A robot's arm rides up and down a rail on a ball-bearing block. If the control fails, something soft must stop the block at each end. Design one piece that serves both ends.
- The block is 61.4 mm long and runs between a deck and a ceiling 672 mm apart. It must keep 575 mm of free travel, with equal stops at both ends.
- Measured outward from the rail's top face, the free space is 13 mm deep. Beyond it the arm's carriage passes, and reaches 11.8 mm higher than the block. The arm's hood reaches 13 mm higher than the block where it comes under the ceiling.
- The lift belt is clamped to the arm and to the counterweight. At each end of the travel one of these clamps stands only 4 mm above the lower pulley.
- The block's end face is 33.4 mm wide and covers nearly all of that depth.
- Moving mass: 5 kg, arm, plate and counterweight together, at 0.6 m/s. The 50 W lift motor may still be driving.
- Deck and ceiling are flat, coated metal.
- Two per robot and 200 robots a year make 400.

The height follows from the travel: (672 − 575 − 61.4) / 2 = 17.8 mm for each end.

The blow carries 0.5 × 5 × 0.6² = 0.9 J. A motor that still drives adds a push of about 50 / 0.6 = 83 N. A polyurethane block of 20 × 10 mm with an assumed modulus of 10 MPa has a stiffness of 10 × 200 / 17.8 = 112 N/mm. It is then squeezed by (83 + √(83² + 2 × 112 × 900)) / 112 = 4.8 mm, over a quarter of its height. At the top the hood has only 17.8 − 13 = 4.8 mm of room, so it would touch the ceiling. At either end a belt clamp would strike the lower pulley, only 4 mm away. The rubber must be harder: with 20 MPa the stiffness is 225 N/mm and the squeeze 3.2 mm, which clears both. The true figure must be tested.

Rubber bulges when it is squeezed, so the piece doesn't fill the 13 mm space. At 10 mm deep it stands 2 mm off the rail and 1 mm off the passing carriage.

It is a plain block without holes, cut from 10 mm sheet, so 400 a year need no mould. The 20 × 10 mm end is glued to deck or ceiling, and the block's pushes only press that joint together.

The part in FreeCAD (millimetres):

```python
"""Buffer, drawn lying down: its height runs along y, and z points out from the rail, with z = 0 lying 7 mm off the rail's top face."""

import FreeCAD as App
import Part
from FreeCAD import Vector

LIFT_TRAVEL = 575
COLUMN_H = 672
RAIL_15 = dict(w=15, h=15, pitch=60, screw=4, head=7.5, sink=5.3, top=28, gap=4.3, wide=34, long=61.4, holes=(26, 26), deep=5)
BUFFER_T = 10
BUFFER_W = 20
BUFFER_H = (COLUMN_H - LIFT_TRAVEL - RAIL_15["long"]) / 2

buffer = Part.makeBox(BUFFER_W, BUFFER_H, BUFFER_T, Vector(-BUFFER_W / 2, 0, -BUFFER_T / 2))

result = buffer
Part.show(result)
```
